Carries and turns one driven wheel of a toy tank. Positions are measured from the shaft's wheel end, inward.

- Wheel: a plastic hub with a blind hexagon socket, 5.04 mm across flats and 10 mm deep. From 9.7 to 17.4 mm the hub has a round bore of at least 6.05 mm, which clears the shoulder behind the shaft's hexagon. An M2.5 × 8 screw clamps wheel and hub to the shaft's end and enters it by 4.4 mm.
- Two bushes with 6 mm bores, at 21.4 to 27.4 mm and 41 to 47 mm.
- Acetal output gear between them, from 27.6 to 40.9 mm. Its bore is 5.83 mm from 32.1 to 35.1 mm and opens to 5.92 mm at the outer end and 5.95 mm at the inner; it must turn with the shaft.
- The wheel's load acts 1.85 mm beyond the shaft's end: 52 N when a child leans over that wheel.
- Torque: 0.12 N m running, 0.44 N m for 0.3 s when jammed.
- Speed 115 rpm, indoors, with some dust.
- 200,000 needed a year.

With 52 N acting 23.3 mm outside the outer bush, a 5.92 mm shaft sees 52 × 23.3 / 20.4 = 59 MPa in bending. The 0.44 N m of a jam adds 11 MPa of shear. Soft cold-heading steel is ample, and at 200,000 a year heading forms the hexagon without cutting.

The hexagon is 5 mm across flats and 10 mm long, to fill the hub's socket. In a jam it presses the plastic with about 11 MPa at the corners, which a shorter hexagon would raise.

Behind it the shaft is one cylinder to its end, 46.6 mm in all, and plain but for a knurl inside the gear. The 5.92 mm diameter runs with 0.08 mm of play in the bushes and is 0.09 mm over the gear's bore at its narrowest, so the gear presses on. That grip fades as the acetal creeps, and on a plain shaft the gear could then slip at a jam's 0.44 N m. So a straight knurl of 0.5 mm pitch is rolled from 30 to 37 mm, up to 6.1 mm across. Its 37 ridges stand at least 0.11 mm into the wall of the gear's bore, and in a jam they press the acetal with about 5 MPa. The knurl wouldn't pass a bush, so the gear goes on first and then each bush from its own end. The inner end has a 0.3 mm chamfer to start it into gear and bush.

The wheel end is tapped M2.5, 6 mm deep, which leaves 1.6 mm beyond the screw's tip.

The part in build123d (millimetres):

```python
"""Drive shaft. z = 0 is its wheel end, and inward is -z."""

from build123d import *

THIN = 1.6
BELT_X = 119.75
HUB_FACE = -0.25
SHAFT_D = 6
HEX_AF = 5
HEX_LONG = 10
SHAFT_END = HUB_FACE - THIN  # the wheel screw clamps the wheel and the floor of the hub's socket onto it
SHAFT_JOURNAL, AXLE_HEAD, WHEEL_SCREW, WHEEL_THREAD = SHAFT_D - 0.08, (8, 1.5), 2.5, 6
MOTOR_X = 72.5
SHAFT_Z = -1.2
KNURL, KNURL_D, KNURL_RIDGES, KNURL_DEEP = (30, 37), 6.1, 37, 0.21  # turns the gear: its ends from the wheel end, size over the ridges, their number and height


def rod(x, y, z0, z1, d):
    """A plain cylinder along z."""
    return Solid.make_cylinder(d / 2, abs(z1 - z0), Plane((x, y, min(z0, z1))))


def hexagon(af):
    with BuildSketch() as outline:
        RegularPolygon(af / 2, 6, major_radius=False)
    return outline.sketch


DRIVE_SHAFT_LONG = BELT_X + SHAFT_END - MOTOR_X - SHAFT_Z
long = DRIVE_SHAFT_LONG
head = False

with BuildPart() as shaft:
    with BuildSketch():
        add(hexagon(HEX_AF))
    extrude(amount=-HEX_LONG)
    add(rod(0, 0, -long, -HEX_LONG, SHAFT_JOURNAL))
    if head:
        add(rod(0, 0, -long, AXLE_HEAD[1] - long, AXLE_HEAD[0]))
    chamfer(shaft.edges().group_by(Axis.Z)[0], 0.3)
    # Straight knurl: the roll sinks grooves of 90 degrees, which raises the ridges between them
    add(rod(0, 0, -KNURL[1], -KNURL[0], KNURL_D))
    with BuildSketch(Plane.XY.offset(-KNURL[1])):
        root, rim = KNURL_D / 2 - KNURL_DEEP, KNURL_D / 2 + 0.03
        with PolarLocations(0, KNURL_RIDGES):
            Polygon((root, 0), (rim, root - rim), (rim, rim - root), align=None)
    extrude(amount=KNURL[1] - KNURL[0], mode=Mode.SUBTRACT)
    with BuildSketch(Plane.XZ):
        drill = WHEEL_THREAD + 1.5
        Polygon((0, 0), (0, -drill - 0.6), (1.025, -drill), (1.025, -WHEEL_THREAD), (WHEEL_SCREW / 2, -WHEEL_THREAD), (WHEEL_SCREW / 2, 0), align=None)
    revolve(mode=Mode.SUBTRACT)

result = shaft.part
```
